We need 4,500 jaws a year for a three-jaw air gripper. Each slides 6 mm outward and carries a finger. Give radii from the gripper's axis with the jaw closed, depths from the body's front face, in mm.

The aluminium body has a T-slot, 10 wide at the neck and 16.8 wide from depth 5.3 to 13.3, out to radius 32. A hook on the central wedge drives the jaw both ways: 7 wide and 2.66 thick, on a 3 web. Its back slopes at 40° to the axis, from radius 4.4 at the front face outward with depth. A cover plate lies on the front face out to radius 11; its opening must stay closed.

The finger brings M4 screws at radii 15 and 28, and a 5 mm cross key at 21.5, centred on a 4 mm pin. A steel flag, 12.5 long and 3 thick, must fit underneath, facing a switch at radius 28.

Loads at 6 bar: 280 N along the slide, about 830 N if this jaw meets the work first, and 200 N at a fingertip 85 in front. No lubrication beyond the first grease.

A jaw that slides straight in aluminium and is dragged by a steel hook needs hard, smooth faces. I mill it from 16MnCr5 bar, case-harden it and grind the faces that guide, drive or locate. A small relief between neck and flange gives the grinding wheel somewhere to run out.

The flange is 16.74 × 7.94 and guides on all four sides, because the finger tilts the jaw with 200 × 94.3 = 18.9 N·m. The jaw fills the slot out to radius 32.

The slanted slot is 7.3 × 2.7 with a throat of 3.5. The hook's back pushes the jaw out, and two lips 2.2 thick let it pull the jaw in.

The finger face lies 1.3 deep. Inside radius 11.7 the jaw rises to depth 0.2 and runs under the plate. Fully open, its tip is at 10.8, just covered. A 60° dovetail underneath takes the flag, and an M2 thread in the floor of the outer finger hole locks it from the front.

CAD program (CadQuery, mm):

```python
"""Base jaw."""

from math import cos, radians, sin, tan
import cadquery as cq

HOOK_ANGLE = 40  # of the wedge's hooks to the axis
TAP_DRILL = {2: 1.6, 2.5: 2.05, 3: 2.5, 4: 3.3, 5: 4.2, 6: 5}
DRILL_POINT = 140
PLAY = 0.06  # off the flange's width and height; the body's hard coat takes 0.025 and leaves 0.035
PIN_PRESS_D = 3.98
EDGE, LEAD_CHAMFER = 0.2, 0.3
TEE_W = 16.8
TEE_TOP = 5.3
TEE_FLOOR = 13.3
JAW_END, JAW_NECK_W, JAW_FACE, JAW_CHAMFER = 32, 9.7, 1.3, 0.4
JAW_W = TEE_W - PLAY  # the flange guides on all four sides
JAW_STEP, JAW_TOP = 11.7, 0.2  # the raised inner end runs under the front plate
JAW_TIP, JAW_TIP_CHAMFER = 4.8, 0.8
UNDERCUT_H, UNDERCUT_DEPTH, UNDERCUT_LIFT = 0.8, 0.25, 0.12  # grinding relief between neck and flange
KEY_R, KEY_W, KEY_DEPTH = 21.5, 5, 3.8  # cross groove for the finger's key
FINGER_M, FINGER_PITCH, FINGER_MOUTH = 4, 13, 0.15
SIDE_CHAMFER_FROM = 1.5  # the chamfers along the finger face begin this far from the step
FINGER_THREAD, FINGER_DRILL = 5.5, 6.6
FINGER_R = (KEY_R - FINGER_PITCH / 2, KEY_R + FINGER_PITCH / 2)
DOVETAIL_W, DOVETAIL_ROOF, DOVETAIL_ANGLE, DOVETAIL_CHAMFER = 12, 9.9, 60, 0.8
DOVETAIL_END, DOVETAIL_CORNER = 15.5, 4  # at the roof
CAM_M = 2
HOOK_R = 4.4  # the slope meets the body's front face, z = 0, at this radius
HOOK_W = 7
HOOK_T = 2.7
THROAT_W = 3.5
LIP_T = 2.2
HOOK_ROOM = 0.3
LIP_BLUNT = 0.4
LIP_TIP = (JAW_TIP - HOOK_R + HOOK_T * cos(radians(HOOK_ANGLE))) / sin(radians(HOOK_ANGLE))  # along the slope
PAST = 40  # a cut that runs right out of the piece


def point_length(d):
    return d / 2 / tan(radians(DRILL_POINT / 2))


def hook_plane():
    """Square to a hook's slope: x across the jaw, y out of the hook's back."""
    return cq.Plane(origin=(HOOK_R, 0, 0), xDir=(0, 1, 0), normal=(sin(radians(HOOK_ANGLE)), 0, -cos(radians(HOOK_ANGLE))))


def drilled(*steps, mouth=EDGE, flat=False):
    """The room of a hole below z = 0: (diameter, depth) steps, a countersunk mouth and the drill's point."""
    points, top = [(0, 0), (steps[0][0] / 2 + mouth, 0)], mouth
    for d, depth in steps:
        points += [(d / 2, -top), (d / 2, -depth)]
        top = depth
    points.append((0, -top - (0 if flat else point_length(steps[-1][0]))))
    return cq.Workplane("XZ").polyline(points).close().revolve(360, (0, 0, 0), (0, 1, 0))


def tapped(m, thread, drill, **more):
    return drilled((m, thread), (TAP_DRILL[m], drill), **more)


neck, flange_top, sole = JAW_NECK_W / 2, -TEE_TOP - PLAY / 2, -TEE_FLOOR + PLAY / 2
length = JAW_END - JAW_TIP

# T-section
jaw = (
    cq.Workplane("XY", origin=(JAW_TIP, 0, sole))
    .box(length, JAW_W, flange_top - sole, centered=(False, True, False))
    .edges("|X")
    .chamfer(LEAD_CHAMFER)
)
jaw = jaw.union(
    cq.Workplane("XY", origin=(JAW_TIP, 0, sole))
    .box(length, 2 * neck, -JAW_TOP - sole, centered=(False, True, False))
)
jaw = jaw.cut(
    cq.Workplane("YZ", origin=(JAW_TIP, 0, flange_top + UNDERCUT_LIFT + UNDERCUT_H / 2))
    .pushPoints([(neck, 0), (-neck, 0)])
    .rect(2 * UNDERCUT_DEPTH, UNDERCUT_H)
    .extrude(length)
)
jaw = jaw.cut(
    cq.Workplane("XY")
    .pushPoints([(JAW_TIP, JAW_W / 2), (JAW_TIP, -JAW_W / 2)])
    .polygon(4, 2 * JAW_TIP_CHAMFER)
    .extrude(-PAST)
)

# Finger face with its cross groove
inner, outer, face, floor, c = KEY_R - KEY_W / 2, KEY_R + KEY_W / 2, -JAW_FACE, -JAW_FACE - KEY_DEPTH, JAW_CHAMFER
jaw = jaw.cut(
    cq.Workplane("XZ")
    .polyline([
        (JAW_STEP - c, 0), (JAW_STEP - c, -JAW_TOP), (JAW_STEP, -JAW_TOP - c), (JAW_STEP, face),
        (inner - c, face), (inner, face - c), (inner, floor),
        (outer, floor), (outer, face - c), (outer + c, face),
        (JAW_END - c, face), (JAW_END, face - c), (JAW_END, 0),
    ])
    .close()
    .extrude(JAW_W, both=True)
)
jaw = jaw.cut(
    cq.Workplane("YZ", origin=(JAW_STEP + SIDE_CHAMFER_FROM, 0, 0))
    .pushPoints([(neck, face), (-neck, face)])
    .polygon(4, 2 * c)
    .extrude(PAST)
)
for r in FINGER_R:
    jaw = jaw.cut(tapped(FINGER_M, FINGER_THREAD, FINGER_DRILL, mouth=FINGER_MOUTH).translate((r, 0, face)))
jaw = jaw.cut(drilled((PIN_PRESS_D, DOVETAIL_ROOF + floor), flat=True).translate((KEY_R, 0, floor)))

# Slanted T-slot for the hook
half_slot = [
    ((HOOK_W + HOOK_ROOM) / 2, 0),
    ((HOOK_W + HOOK_ROOM) / 2, -HOOK_T),
    (THROAT_W / 2, -HOOK_T),
    (THROAT_W / 2, -HOOK_T - LIP_T),
    (PAST / 2, -HOOK_T - LIP_T),
    (PAST / 2, -HOOK_T - LIP_T - PAST),
]
jaw = jaw.cut(
    cq.Workplane(hook_plane())
    .polyline(half_slot + [(-x, y) for x, y in reversed(half_slot)])
    .close()
    .extrude(PAST, both=True)
)
jaw = jaw.cut(
    cq.Workplane(hook_plane())
    .workplane(offset=LIP_TIP + LIP_BLUNT)
    .center(0, -HOOK_T - PAST / 2)
    .rect(PAST, PAST)
    .extrude(-PAST)
)

# Dovetail for a switch cam, with round corners at its inner end, and the thread of the cam's screw
roof = cq.Sketch().rect(DOVETAIL_W, PAST).vertices().fillet(DOVETAIL_CORNER)
jaw = jaw.cut(
    cq.Workplane("YX", origin=(DOVETAIL_END + PAST / 2, 0, -DOVETAIL_ROOF))
    .placeSketch(roof)
    .extrude(TEE_FLOOR - DOVETAIL_ROOF, taper=90 - DOVETAIL_ANGLE)
)
jaw = jaw.cut(cq.Workplane("XY").center(FINGER_R[1], 0).circle(CAM_M / 2).extrude(-PAST))
jaw = (
    jaw.faces(">X")
    .edges(cq.selectors.BoxSelector(
        (JAW_END - 0.01, -DOVETAIL_W / 2, sole + 0.01),
        (JAW_END + 0.01, DOVETAIL_W / 2, -DOVETAIL_ROOF - 0.01),
    ))
    .chamfer(DOVETAIL_CHAMFER)
)

result = jaw
```
